- Turns with a hoist's intermediate shaft and moves two nuts that trip the travel limit switches.
- Datum: the end face of that shaft, which has a slot 4 mm wide and 6 mm deep across it. Both lie on one axis.
- Two flanged bushes of 8 mm bore carry the part. One reaches from 4 to 14 mm, the other from 203 to 213 mm; their flanges face each other.
- Nuts: M10 x 0.75, 8 mm thick, kept from turning. For the full lift they work between 45 and 171 mm, and may overrun by 6 mm at each end.
- Speed 157 rpm, both ways, 144 turns for the full lift. Each nut pushes a switch with about 3 N.
- Under a cover, with some brake dust. 12,000 a year.

This screw measures chain travel and carries almost no load, so cost and a true thread decide. The fine pitch fits the room: 144 turns x 0.75 = 108 mm of nut travel, where a 1.5 mm pitch would need 216 mm, more than the 189 mm between the bushes.

It is headed from C10C wire. The header extrudes both journals, and the thread is rolled, which is quick at 12,000 a year and leaves smooth flanks for the nuts. Only the journals are ground and the tang milled.

The journals are 7.96 mm, which gives 0.04 mm of play in the bushes. They are thinner than the thread's root, so nuts and bushes slip on from the end. The thread is 188.5 mm long and its shoulders run against the bushes' flanges, with 0.5 mm of end play in all.

A tang 3.9 mm thick enters the shaft's slot by 5 mm and stops 1 mm above its floor, so the shaft turns the screw without pushing it endways.

The model, in CadQuery:

```python
"""Limit screw. The datum, the end face of the intermediate shaft, lies at Z = -134; distances from it to the bushes and nuts count toward -Z."""

import cadquery as cq

LAY_BEARINGS_X = (-40, -134)
LIMIT_BUSH_X = -146
LIMIT_END = -339

TANG = (4, 6)
LIMIT_THREAD, LIMIT_JOURNAL = (LIMIT_END + 2.4, LIMIT_BUSH_X - 2.1), 7.96
LIMIT_TANG = (TANG[0] - 0.1, LAY_BEARINGS_X[1] - 1, LAY_BEARINGS_X[1] + TANG[1] - 1)

# Journals at both ends, with chamfered tips
journal = (
    cq.Workplane("XY", origin=(0, 0, LIMIT_END - 8))
    .circle(LIMIT_JOURNAL / 2)
    .extrude(LIMIT_TANG[2] - (LIMIT_END - 8))
    .faces("<Z or >Z")
    .edges()
    .chamfer(0.5)
)

thread = (
    cq.Workplane("XY", origin=(0, 0, LIMIT_THREAD[0]))
    .circle(10 / 2)
    .extrude(LIMIT_THREAD[1] - LIMIT_THREAD[0])
)

# Flats on both sides of the tang
flat_y = (LIMIT_TANG[0] / 2 + 5) / 2
flats = (
    cq.Workplane("XY", origin=(0, 0, LIMIT_TANG[1]))
    .pushPoints([(0, -flat_y), (0, flat_y)])
    .rect(10, 5 - LIMIT_TANG[0] / 2)
    .extrude(LIMIT_TANG[2] - LIMIT_TANG[1])
)

result = journal.union(thread).cut(flats)
```
